A small gear pump is driven by a flat motor that stands in oil behind it. This part holds the motor to the pump's acetal body and lines up the two shafts; their coupling takes only 0.1 mm of offset.

Datum: the body's rear face, z into the body.

- Body: a 16 H8 bore on the axis, free to z 7, where a shaft seal begins. M2.5 threads at (±18.5, 0). An oil groove, 3 mm wide, runs in its face from the bore to (0, 18.5).
- Barrel round the motor: 42 mm bore, which must also be centred on the body.
- Motor: face at z -6, boss 15.95 mm in diameter and 4 long, three M3 threads on a 24 mm circle. Torque 0.047 N m at most.
- Shaft: 6 mm, and the coupling turns in the middle.

Oil must reach the seal, and air must leave it. 3,000 rpm. Ten a year.

Alignment decides this part: every diameter that centres something has to run true. It is turned from 6061-T6. The rim and the motor's recess are cut in one chucking, and the spigot in soft jaws on that rim.

The recess is 16 mm for the 15.95 boss, and the spigot 15.97 for the 16 mm bore. Their plays allow 0.025 + 0.015 = 0.04 mm of offset, which leaves 0.06 for tolerances and run-out. The rim, 41.9 mm, centres the barrel.

The disc is 6 mm thick, as motor and body require. The M3 heads are sunk 3.3 mm, so they don't touch the body. The spigot is 6 mm long and stops 1 mm short of the seal. A 12 mm bore clears the coupling.

A third 2.9 mm hole, at (0, 18.5), meets the body's groove, and a 3 mm slot through the spigot leads on to the seal. Without them the spigot would shut the oil out.

The part in CadQuery (millimetres):

```python
"""Motor plate. Its recess centres the motor, its spigot stands in the seal's bore, and its rim centres the body in the barrel."""

import cadquery as cq

CLEAR = {2.5: 2.9, 3: 3.4, 4: 4.5, 5: 5.5, 6: 6.6}
LEAD_IN = 0.3
PUMP_ROOM = 42
PUMP_SEAL_D = 16
PUMP_MOTOR_PCD = 24
MOTOR_BOSS_D = 16
MOTOR_BOSS_L = 4
MOTOR_PLATE_T, MOTOR_PLATE_PCD, MOTOR_PLATE_BORE, MOTOR_SCREW_BORE_D, MOTOR_SCREW_BORE = 6, 37, 12, 6, 3.3
MOTOR_SPIGOT_L, MOTOR_SPIGOT_PLAY = 6, 0.03
BOSS_SEAT_Z = MOTOR_BOSS_L + 0.5 - MOTOR_PLATE_T
SEAL_WAY_W = 3


def motor_plate_blank():
    """The turned piece, with a lead-in on each outer corner of its half section."""
    rim_r = (PUMP_ROOM - 0.1) / 2
    spigot_r = (PUMP_SEAL_D - MOTOR_SPIGOT_PLAY) / 2
    boss_r = MOTOR_BOSS_D / 2
    bore_r = MOTOR_PLATE_BORE / 2
    half_section = [
        (boss_r + LEAD_IN, -MOTOR_PLATE_T),
        (rim_r - LEAD_IN, -MOTOR_PLATE_T),
        (rim_r, -MOTOR_PLATE_T + LEAD_IN),
        (rim_r, -LEAD_IN),
        (rim_r - LEAD_IN, 0),
        (spigot_r, 0),
        (spigot_r, MOTOR_SPIGOT_L - LEAD_IN),
        (spigot_r - LEAD_IN, MOTOR_SPIGOT_L),
        (bore_r + LEAD_IN, MOTOR_SPIGOT_L),
        (bore_r, MOTOR_SPIGOT_L - LEAD_IN),
        (bore_r, BOSS_SEAT_Z + LEAD_IN),
        (bore_r + LEAD_IN, BOSS_SEAT_Z),
        (boss_r, BOSS_SEAT_Z),
        (boss_r, -MOTOR_PLATE_T + LEAD_IN),
    ]
    return cq.Workplane("XZ").polyline(half_section).close().revolve(360, (0, 0, 0), (0, 1, 0))


MOTOR_PLATE_SCREWS = [(MOTOR_PLATE_PCD / 2, 0), (-MOTOR_PLATE_PCD / 2, 0)]

# the third hole and this slot let oil to the seal, and its air out
seal_way = (
    cq.Workplane("XY")
    .center(0, PUMP_SEAL_D / 2)
    .rect(SEAL_WAY_W, PUMP_SEAL_D)
    .extrude(MOTOR_SPIGOT_L)
)

plate = (
    motor_plate_blank()
    .copyWorkplane(cq.Workplane("XY"))
    .polarArray(PUMP_MOTOR_PCD / 2, 30, 360, 3)
    .cboreHole(CLEAR[3], MOTOR_SCREW_BORE_D, MOTOR_SCREW_BORE, MOTOR_PLATE_T)
    .pushPoints([*MOTOR_PLATE_SCREWS, (0, MOTOR_PLATE_PCD / 2)])
    .hole(CLEAR[2.5], MOTOR_PLATE_T)
    .cut(seal_way)
)

result = plate
```
